Seven doors of each switchboard have a swing handle, so we need 1,400 levers a year. The lever lies folded in a housing. Unlocked, it lifts 30 degrees, then turns the spindle 90 degrees at about 3 N m.

Heights are from the spindle's axis, depths forward from the door's face.

- Spindle: an eye 10 wide, with a 4 mm cross pin at depth 12.5, height 0.
- Housing: a floor at depth 6, which stops the lift. A rib on it, 23.4 wide, reaches depth 14 from 41 to 166 below the axis. The rib is hollow, and a slot 8.6 wide opens its front from 130 to 145.8 below the axis.
- Lock: 130 below. Its disc, 17.4 across, lies at depth 8.5 to 11.3 and must hold the folded lever. A quarter turn brings a flat, 5.6 from the lock's axis, to the lower side. The key comes from the front.
- Recess for the lever: 32 wide, from 172 below to 16 above, and round the spindle's axis a circle 37 across, in which the lifted head turns.

Folded, this lever must neither lift nor turn. Both jobs fall to its hollow rear side. I mould it in glass-filled polyamide as a channel 30 wide, 14 deep and 178 long, with 3 mm walls.

The channel is 24 wide inside and drops over the housing's 23.4 rib, so the lever can't turn until it is lifted. A hook reaches 2.8 mm behind the lock's disc. When the disc's flat comes round, the hook passes with 0.3 to spare. It lies at the edge of the 21 mm key hole, so the mould reaches its undercut through that hole. The hook narrows toward the rear, by 0.5 degrees a side, to leave the mould. In front of the barb, though, such a face would catch the mould's pin in that hole by 0.1 mm, so there the inner face leans 0.5 degrees the other way: 9.1 mm from the lock's axis at the barb, 9.2 at the lever's front. The lever is slid 2.9 mm upward to hook in, and only then pinned.

At the head, two cheeks stand beside the spindle's eye. Pockets part them from the outer walls, so there is no thick lump, and the pin runs through all four. The heel is cut at 30 degrees and lies flat on the housing's floor at full lift.

The part in CadQuery (millimetres):

```python
"""Handle lever. A channel; the pin goes through its sides and the two cheeks beside the spindle's eye. Its hook reaches behind the lock's disc."""

import math
import cadquery as cq

WALL, DRAFT = 2.5, 1  # the end wall at the lever's tip; the mould's draft in degrees
PIN_BORE = 4.1
HANDLE = (32, 220)
SPINDLE_RISE, LEVER_PIVOT, LEVER_LIFT = 80, 12.5, 30  # the spindle lies above the handle's middle
HANDLE_DECK = 6
LEVER_FACE = 20
SPINDLE_EYE = 10
BARREL_Z = -130
BARREL_DISC_Y = (-11.3, -8.5)
KEY_PORT = 21
LEVER_HOOK, LEVER_HOOK_Z = (8, 3.5), (-5.9, -9.1, -12.6)  # its width and its barb's thickness; the barb's tip, root and back, from the lock


def polar(radius, angle):
    return radius * math.cos(math.radians(angle)), radius * math.sin(math.radians(angle))


def lever_back():
    """The handle lever's rear edge as (y, z), from its tip to its head. The heel meets the housing when it is lifted."""
    y, z = polar(LEVER_PIVOT - HANDLE_DECK, LEVER_LIFT)
    dy, dz = polar(6, LEVER_LIFT + 90)
    tip = 21 - HANDLE[1] / 2 - SPINDLE_RISE
    return [(-HANDLE_DECK - 8, tip), (-HANDLE_DECK, tip + 8), (-HANDLE_DECK, 0), (y - LEVER_PIVOT, z), (y - LEVER_PIVOT + dy, z + dz), (-LEVER_FACE, z + dz + 0.5)]


def pocket(x, z, size, floor, r):
    """A drafted pocket from the deck to the floor. Its corners keep their radius from end to end."""
    return (
        cq.Workplane("XZ", origin=(x, -HANDLE_DECK, z))
        .rect(*size)
        .extrude(-HANDLE_DECK - floor, taper=DRAFT)
        .edges("not #Y")
        .fillet(r)
    )


back, wide, wall = lever_back(), HANDLE[0] - 2, 3
tip, floor = back[0][1], wall - LEVER_FACE
barb, root, heel = (BARREL_Z + z for z in LEVER_HOOK_Z)
catch = (BARREL_DISC_Y[1] + 0.2, BARREL_DISC_Y[1] + 0.2 + LEVER_HOOK[1])

# the drafted bar, trimmed to its side profile
profile = cq.Workplane("YZ").polyline([*back, (-LEVER_FACE, tip)]).close().extrude(wide, both=True)
part = (
    cq.Workplane("XZ", origin=(0, -HANDLE_DECK, 0))
    .rect(wide, -2 * tip)
    .extrude(LEVER_FACE - HANDLE_DECK, taper=DRAFT)
    .faces("<Y")
    .edges("|Z")
    .fillet(5)
    .intersect(profile)
)

# the channel
for low, high in ((tip + WALL, -38), (-36, -11)):
    channel = pocket(0, (low + high) / 2, (wide - 2 * wall, high - low), floor, 2.5)
    part = part.cut(channel.faces("<Y").edges().fillet(1.5))

# the slots outside the cheeks
for x in (-10, 10):
    part = part.cut(pocket(x, -2, (4, 14), 4 - LEVER_FACE, 1))

# the spindle's eye, widening toward the deck
eye_depth = LEVER_FACE - 2 - HANDLE_DECK
spread = 2 * eye_depth * math.tan(math.radians(0.5))
eye = (
    cq.Workplane("XZ", origin=(0, -HANDLE_DECK, 1))
    .rect(SPINDLE_EYE + 0.3 + spread, 20 + spread)
    .extrude(eye_depth, taper=0.5)
)
pin = cq.Workplane("YZ", origin=(0, -LEVER_PIVOT, 0)).circle(PIN_BORE / 2).extrude(wide / 2, both=True)
port = cq.Workplane("XZ", origin=(0, floor, BARREL_Z)).circle(KEY_PORT / 2).extrude(wall)
part = part.cut(eye).cut(pin).cut(port)

# the hook and its barb; in front of the barb the inner face leans the other way, for the mould's pin in the key hole
slope = math.tan(math.radians(0.5))
side = (
    cq.Workplane("YZ")
    .polyline([
        (-LEVER_FACE, root - slope * (catch[0] + LEVER_FACE)),
        (catch[0], root),
        (catch[1], root - slope * LEVER_HOOK[1]),
        (catch[1], heel - 1),
        (-LEVER_FACE, heel - 1),
    ])
    .close()
    .extrude(LEVER_HOOK[0], both=True)
)
hook = (
    cq.Workplane("ZX", origin=(0, -LEVER_FACE, (root + 1 + heel) / 2))
    .rect(root + 1 - heel, LEVER_HOOK[0])
    .extrude(catch[1] + LEVER_FACE, taper=0.5)
    .intersect(side)
)
hook_barb = cq.Workplane(origin=(-(LEVER_HOOK[0] - 1) / 2, catch[0], root - 1)).box(
    LEVER_HOOK[0] - 1, LEVER_HOOK[1], barb - root + 1, centered=False
)
part = part.union(hook).union(hook_barb)

result = part
```
